This shaft drives the front wheels of a toy car; 100,000 are needed a year. Measured from its middle, plastic wheel stubs with 2.94 mm bores are pressed on from both ends, with mouths at ±26.5 mm and blind floors at ±35 mm. It turns in a 3.6 mm bearing from 4 to 8.5 mm and lies free in a 3.2 mm notch of the car's base from -24.9 to -26.3 mm, and a clutch dog with a 3.44 mm bore, recessed 4.8 mm wide and 0.4 mm deep at its inner face, must sit from 17 to 25 mm after sliding on over the end. When a child leans on the car, each wheel carries 50 N at ±46.7 mm against supports at about ±31 mm; the clutch passes 50 N mm.

Bending rules here. 50 N x 15.7 mm is 785 N mm, and on the 3 mm ends, with a section modulus of 2.65 mm³, that makes about 300 MPa. Soft wire would be near its limit, so the shaft is boron bolt steel, hardened. Torque adds under 10 MPa.

Cold heading forms it without chips: the first blow extrudes both ends to 3 mm from a 3.5 mm body, the second upsets a collar. The step lets the dog and the bearing pass over the knurls that hold the stubs. The dog grips a knurl on the thicker body. On a smooth shaft the plastic bores would be only 0.06 mm tight, which moulding tolerance and creep can use up. So three straight knurls are rolled on before hardening, with crests 0.15 mm over it: 3.15 mm across, from 27 to 34.5 mm either side of the middle, for the stubs, and 3.65 mm across, from 18 to 24.5 mm, for the dog. That makes 0.21 mm at the crests. The bending stress peaks inside the stubs' knurls; as their grooves run lengthwise, they raise it by only 5%.

The collar, 4.6 mm across and 0.8 mm long, stops the dog at 17 mm and half disappears in its recess. The length is 70 mm, so the ends meet the floors of the stubs' bores and set the distance between the wheels without a gauge.

The model, in CadQuery:

```python
"""Axle, with knurls for both wheel stubs and the clutch dog."""

import math

import cadquery as cq

MOTOR_Y = -4
GEAR_LONG = 7.3
FIRST_Z = 5.5
END_PLAY = 0.2
CASE_SPLIT = FIRST_Z + GEAR_LONG + END_PLAY
AXLE_D = 3
AXLE_L = 70  # both ends stop on the floors of the stubs' bores, which sets the span
AXLE_BODY = (3.5, -23.5, 25)  # the driven axle is thicker between its stubs, so that its bearing and the dog pass the stubs' knurls: diameter, from, to
COLLAR = (4.6, 0.8)  # the dog is pressed against it, and hides half of it: diameter, length
KNURLS = [(AXLE_D, -34.5, -27), (AXLE_BODY[0], 18, 24.5), (AXLE_D, 27, 34.5)]  # for a stub, the dog and a stub: diameter of the shaft, from, to
KNURL_RISE = 0.15  # the crests are so much wider than the shaft, and the grooves so much narrower
KNURL_RIDGES = 30


def axle_outline():
    """Half the section of an axle, from end to end."""
    radius, end, collar = AXLE_D / 2, AXLE_L / 2, CASE_SPLIT - MOTOR_Y - COLLAR[1] / 2
    body, start, stop = AXLE_BODY[0] / 2, *AXLE_BODY[1:]
    return [
        (0, -end), (radius - 0.3, -end), (radius, 0.3 - end),
        (radius, start - 0.5), (body, start), (body, collar), (COLLAR[0] / 2, collar),
        (COLLAR[0] / 2, collar + COLLAR[1]), (body, collar + COLLAR[1]), (body, stop), (radius, stop + 0.5),
        (radius, end - 0.3), (radius - 0.3, end), (0, end),
    ]


def knurl(shaft, start, end):
    """A straight knurl, which takes the place of that length of the shaft."""
    radii = ((shaft + KNURL_RISE) / 2, (shaft - KNURL_RISE) / 2)
    angles = [math.pi * k / KNURL_RIDGES for k in range(2 * KNURL_RIDGES)]
    points = [(radii[k % 2] * math.cos(a), radii[k % 2] * math.sin(a)) for k, a in enumerate(angles)]
    return cq.Workplane("XY", origin=(0, 0, start)).polyline(points).close().extrude(end - start)


part = cq.Workplane("XZ").polyline(axle_outline()).close().revolve(360, (0, 0, 0), (0, 1, 0))
for shaft, start, end in KNURLS:
    gap = cq.Workplane("XY", origin=(0, 0, start)).circle(shaft).extrude(end - start)
    part = part.cut(gap).union(knurl(shaft, start, end))

result = part
```
